We need a small piece that tells two microswitches where a slit valve's crosshead is, and carries the pin of its position indicator.

Heights are above the stem axis, distances across are from it. The crosshead's top is at 27.5, with two M3 threads on the centreline, 9 apart fore and aft. The way out is a slot in the side plate between heights 25 and 31, at 47 to 65 across; with the valve shut, it runs from 16 ahead of the front screw to 83.5 behind it. The switches' rollers are centred 72.2 across. Their tops stand at 14.4 when free and must be pressed to 12.0. With the valve shut, one roller is 6 ahead of the front screw; with it open, the other is 6 behind it. The indicator pin takes an M3 screw, 8.5 ahead of the front screw at height 18. Stroke 67.5 mm, a million cycles, forces of a few newtons. 300 a year.

An angle of 2 mm 304 sheet, laser-cut and bent once, reaches from the crosshead through the slot and down to the switches. The forces are small; what counts is that the lower edge keeps its height. It lies at 12.0, which presses each roller 2.4 mm.

The piece is 26 wide. The middle 14 mm of the edge is straight, so a roller 6 mm off centre still rests on the flat at either end of the stroke. Each corner is cut back 6 mm along and 3.5 up. The ramp therefore starts at 15.5, above the free roller, and meets it at about 30° and not with a blunt edge.

The top leg lies at 27.5 to 29.5, clear of the slot's sides. The bend has a 2 mm inside radius. Three 3.4 mm holes take the two crosshead screws and the indicator's.

CAD program (build123d, mm):

```python
"""Striker. Its origin is the front screw's place on the crosshead's top, 27.5 above the stem axis; +X is ahead, +Z up, and the switches lie toward -Y."""

from build123d import *

CLEAR = {3: 3.4, 4: 4.5, 5: 5.5, 6: 6.6, 8: 9}
BONNET_T = 22
BODY_W = 130
RAIL_END = 5
SHOE_L = 24
PIVOT_X = -BONNET_T - RAIL_END - SHOE_L / 2
LEVER = 73  # pivot to cam roller
CAM_X = PIVOT_X - LEVER
YOKE_H = 55
POINTER_X = -98
POINTER_Z = 18
SHEET_T = 2
STRIKER_X, STRIKER_W, STRIKER_EDGE, STRIKER_RAMP = CAM_X + 5.5, 26, 12, (6, 3.5)
STRIKER_ROOT = -6
STRIKER_HOLES = (-9, 0)
SWITCH_T = 6.4
TRAY_T = 4
SWITCH_Y = BODY_W / 2 + TRAY_T + SWITCH_T / 2

t, reach, drop = SHEET_T, SWITCH_Y + SHEET_T / 2, YOKE_H / 2 - STRIKER_EDGE
with BuildPart() as striker:
    with BuildSketch(Plane.YZ) as angle:
        Polygon((-STRIKER_ROOT, 0), (-STRIKER_ROOT, t), (-reach, t), (-reach, -drop), (t - reach, -drop), (t - reach, 0), align=None)
        fillet(angle.vertices().sort_by_distance((-reach, t))[0], 2 * t)
        fillet(angle.vertices().sort_by_distance((t - reach, 0))[0], t)
    extrude(amount=STRIKER_W / 2, both=True)
    with BuildSketch(Plane.XZ.offset(reach)):
        x, (run, rise) = STRIKER_W / 2, STRIKER_RAMP
        Polygon((x - run, -drop), (x, -drop), (x, rise - drop), align=None)
        mirror(about=Plane.YZ)
        with Locations((POINTER_X - STRIKER_X, POINTER_Z - YOKE_H / 2)):
            Circle(CLEAR[3] / 2)
    extrude(amount=-t, mode=Mode.SUBTRACT)
    with Locations([(x, 0) for x in STRIKER_HOLES]):
        Hole(CLEAR[3] / 2)

result = striker.part
```
